Between shoulder and elbow of a small robot arm, 350 mm apart, this part carries everything beyond. Heights are from the shoulder reducer's output face, which looks up: 80 mm across, eight M8 on a 62 mm circle. The elbow reducer's output looks down at −20: 52 mm across, eight M6 on 38. Below, the shoulder unit's 138 mm flange ends at −40, with screw heads up to −34, and the fixed base ends at −42. Above the elbow the forearm turns at +10, and its reducer's screw heads hang to +5 within 91 mm diameter. A stop buffer screws in from below with M10 at 147 mm from the shoulder, another on top with M6 at 277. A cap 138 mm across and 3 thick covers the shoulder's output screws from above, with four M4 on a 126 mm circle; another, 112 mm across, covers the elbow's from below, with four M4 on 84. It bends under 190 N m and is swung with up to 250 N m. Fifty a year.

Stiffness at low weight asks for a hollow beam, and 50 a year suits sand casting in A356 with milled seats. The beam is 108 mm wide and 48 high, open below so that cores can form it. It has an 8 mm roof, side walls of about 7 and cross ribs between three bays. Near the shoulder the 190 N m give about 24 MPa at the lower edges of the walls.

Top and underside keep 2 mm from the forearm and the base. Each reducer output sits in a register 3 mm deep, which centres it, against webs of 14 and 12 mm. At the shoulder 250 N m put about 1 kN on each M8. A 141 mm bore in the underside, 9 deep, clears the flange's screw heads, and a pocket round the elbow clears those of the forearm's unit. Bosses carry the threads of both buffers.

The part in CadQuery (millimetres):

```python
"""Link. The shoulder's axis is x = y = 0, and its reducer's output face lies at z = 220; the elbow is toward +x."""

import math
import cadquery as cq

CLEAR = {3: 3.4, 4: 4.5, 5: 5.5, 6: 6.6, 8: 9, 10: 11, 12: 13.5}  # ISO 273 medium
PITCH = {3: 0.5, 4: 0.7, 5: 0.8, 6: 1, 8: 1.25, 10: 1.5, 12: 1.75}
LINK = 350
J1_STOP = (147, 0)
J2_STOP = (LINK - 73, 0)
DRAFT, STOCK, ROOT = 2, 2.5, 2.5  # of the sand castings; bosses have a fillet at the root
J1_Z, J2_Z = 160, 246  # input faces of the reducers
LINK_Z, LINK_TOP, HUB_TOP, HUB_R, ELBOW_R, LINK_W = 180, 228, 250, 74.9, 64, 108
J1_WEB, J2_WEB, LINK_SKIN = 234, 188, 8  # where the screw heads bear, and the roof's thickness
HUB_CAP = 138
HUB_CAP_T = 3
HUB_CAP_PCD = 126
ELBOW_CAP_PCD = 84
REDUCERS = {"J1": (138, 20, 125, 12, 6, 113, 80, 60, 62, 8), "J2": (93, 16, 82, 8, 5, 72, 52, 46, 38, 6)}


def ring(count, diameter, start=0, centre=(0, 0)):
    """Points on a bolt circle."""
    turns = [math.radians(start + 360 * k / count) for k in range(count)]
    return [(centre[0] + diameter / 2 * math.cos(t), centre[1] + diameter / 2 * math.sin(t)) for t in turns]


def rounds(points, diameter, z0, z1):
    """Cylinders from z0 to z1."""
    return cq.Workplane("XY", origin=(0, 0, z0)).pushPoints(points).circle(diameter / 2).extrude(z1 - z0)


def disc(diameter, z0, z1, centre=(0, 0)):
    return rounds([centre], diameter, z0, z1)


def boss(centre, radius, z0, z1, draft=DRAFT):
    """A round boss or pocket that narrows from z0 toward z1."""
    height = abs(z1 - z0)
    far = radius - height * math.tan(math.radians(draft))
    way = cq.Vector(0, 0, math.copysign(1, z1 - z0))
    return cq.Workplane(obj=cq.Solid.makeCone(radius, far, height, cq.Vector(*centre, z0), way))


def on_root(edge, radius, z):
    """Whether an edge lies at that height where a hub about the origin meets a flat."""
    points = [edge.positionAt(t) for t in (0, 0.5, 1)]
    return all(abs(p.z - z) < 0.01 and abs(math.hypot(p.x, p.y) - radius) < 1.5 for p in points)


def rooted(centre, radius, floor, z1):
    """A cast boss that stands on a floor with a fillet at its root."""
    way, slope = math.copysign(1, z1 - floor), math.radians(DRAFT)
    top = radius - abs(z1 - floor) * math.tan(slope)
    t = ROOT / math.tan(math.radians(90 + DRAFT) / 2)  # from the corner to the ends of the fillet
    return (
        cq.Workplane("XZ", origin=(*centre, 0))
        .moveTo(0, floor - way)
        .lineTo(radius + ROOT + 1, floor - way)
        .lineTo(radius + ROOT + 1, floor)
        .lineTo(radius + t, floor)
        .tangentArcPoint((radius - t * math.sin(slope), floor + way * t * math.cos(slope)), relative=False)
        .lineTo(top, z1)
        .lineTo(0, z1)
        .close()
        .revolve(360, (0, 0), (0, 1))
    )


def seat(diameter, mouth, floor, centre=(0, 0), lead=0.5):
    """A bored seat with a lead-in at its mouth."""
    r, way = diameter / 2, math.copysign(1, floor - mouth)
    return (
        cq.Workplane("XZ", origin=(*centre, 0))
        .polyline([(0, mouth), (r + lead, mouth), (r, mouth + lead * way), (r, floor), (0, floor)])
        .close()
        .revolve(360, (0, 0), (0, 1))
    )


def threads(points, size, mouth, depth):
    """Blind tapped holes, drilled three pitches deeper; the sign of depth gives their direction."""
    drilled = mouth + depth + math.copysign(3 * PITCH[size], depth)
    return rounds(points, size, mouth, mouth + depth).union(
        rounds(points, round(size - PITCH[size], 1), mouth, drilled)
    )


def output_screws(axis, centre=(0, 0)):
    return ring(8, REDUCERS[axis][8], 22.5, centre)


J1_OUT, J2_OUT = J1_Z + REDUCERS["J1"][7], J2_Z - REDUCERS["J2"][7]
ELBOW = (LINK, 0)
HUB_WELL, ELBOW_WELL, REGISTER = 112, 60, 3  # rooms for the screw heads, and the depth of the reducers' seats
HUB_BORE, J1_STOP_TAP, J2_STOP_TAP = (141, 9), 21, 16  # milled 1.5 clear of the reducer's flange; the threads of the buffers' screws


def link_casting():
    """The link's outside with its stock, and the rooms under it."""
    low = LINK_Z - STOCK
    plan = (
        cq.Sketch()
        .circle(HUB_R - 1.5)
        .push([ELBOW])
        .circle(ELBOW_R)
        .reset()
        .push([(LINK / 2, 0)])
        .rect(LINK, LINK_W)
        .reset()
        .clean()
        .vertices(cq.selectors.BoxSelector((1, -LINK_W, -1), (LINK - 1, LINK_W, 1)))
        .fillet(50)
        .reset()
    )
    arm = (
        cq.Workplane("XY", origin=(0, 0, low))
        .placeSketch(plan)
        .extrude(LINK_TOP - low, taper=DRAFT)
        .faces(">Z")
        .edges()
        .fillet(4)
    )
    hub = boss((0, 0), HUB_R, low, HUB_TOP, 1.2).faces(">Z").edges().fillet(3)
    body = arm.union(hub).edges().filter(lambda e: on_root(e, HUB_R, LINK_TOP)).fillet(ROOT)
    body = body.cut(boss(ELBOW, 51, LINK_TOP, J2_OUT + REGISTER + STOCK).faces("<Z").edges().fillet(3))

    rooms = boss((0, 0), HUB_BORE[0] / 2 - STOCK, low, J1_OUT + 2, 1.2).faces(">Z").edges().fillet(4)
    rooms = rooms.cut(rooted((0, 0), 49, J1_OUT + 2, J1_OUT - REGISTER - STOCK))
    roof = LINK_TOP - LINK_SKIN
    bay = (
        cq.Workplane("XY", origin=(0, 0, low))
        .placeSketch(cq.Sketch().rect(64, LINK_W - 14).vertices().fillet(10).reset())
        .extrude(roof - low, taper=DRAFT)
        .faces(">Z")
        .edges()
        .fillet(4)
    )
    for x in (112, 182, 252):  # three bays between cross ribs
        rooms = rooms.union(bay.translate((x, 0, 0)))
    rooms = rooms.cut(boss(J1_STOP, 12, roof + 1, low)).cut(rooted(J2_STOP, 8.5, roof, LINK_TOP - J2_STOP_TAP - 8))
    return body.cut(rooms)


def make_link():
    return (
        link_casting()
        .cut(cq.Workplane("XY", origin=(200, 0, 150)).box(600, 200, LINK_Z - 150, centered=(True, True, False)))
        .cut(disc(HUB_BORE[0], LINK_Z, LINK_Z + HUB_BORE[1]))
        .cut(disc(100, J1_OUT - REGISTER - 2 * STOCK, J1_OUT - REGISTER))
        .cut(seat(REDUCERS["J1"][6] + 0.04, J1_OUT - REGISTER, J1_OUT))
        .cut(rounds(output_screws("J1"), CLEAR[8], J1_OUT, J1_WEB))
        .cut(disc(HUB_WELL, J1_WEB, HUB_TOP))
        .cut(disc(HUB_CAP + 0.4, HUB_TOP - HUB_CAP_T, HUB_TOP))
        .cut(threads(ring(4, HUB_CAP_PCD, 45), 4, HUB_TOP - HUB_CAP_T, -9))
        .cut(disc(90, J2_OUT + REGISTER, J2_OUT + REGISTER + 2 * STOCK, ELBOW))
        .cut(seat(REDUCERS["J2"][6] + 0.04, J2_OUT + REGISTER, J2_OUT, ELBOW))
        .cut(rounds(output_screws("J2", ELBOW), CLEAR[6], J2_WEB, J2_OUT))
        .cut(disc(ELBOW_WELL, LINK_Z, J2_WEB, ELBOW))
        .cut(threads(ring(4, ELBOW_CAP_PCD, 45, ELBOW), 4, LINK_Z, 10))
        .cut(threads([J1_STOP], 10, LINK_Z, J1_STOP_TAP))
        .cut(threads([J2_STOP], 6, LINK_TOP, -J2_STOP_TAP))
    )


result = make_link()
```
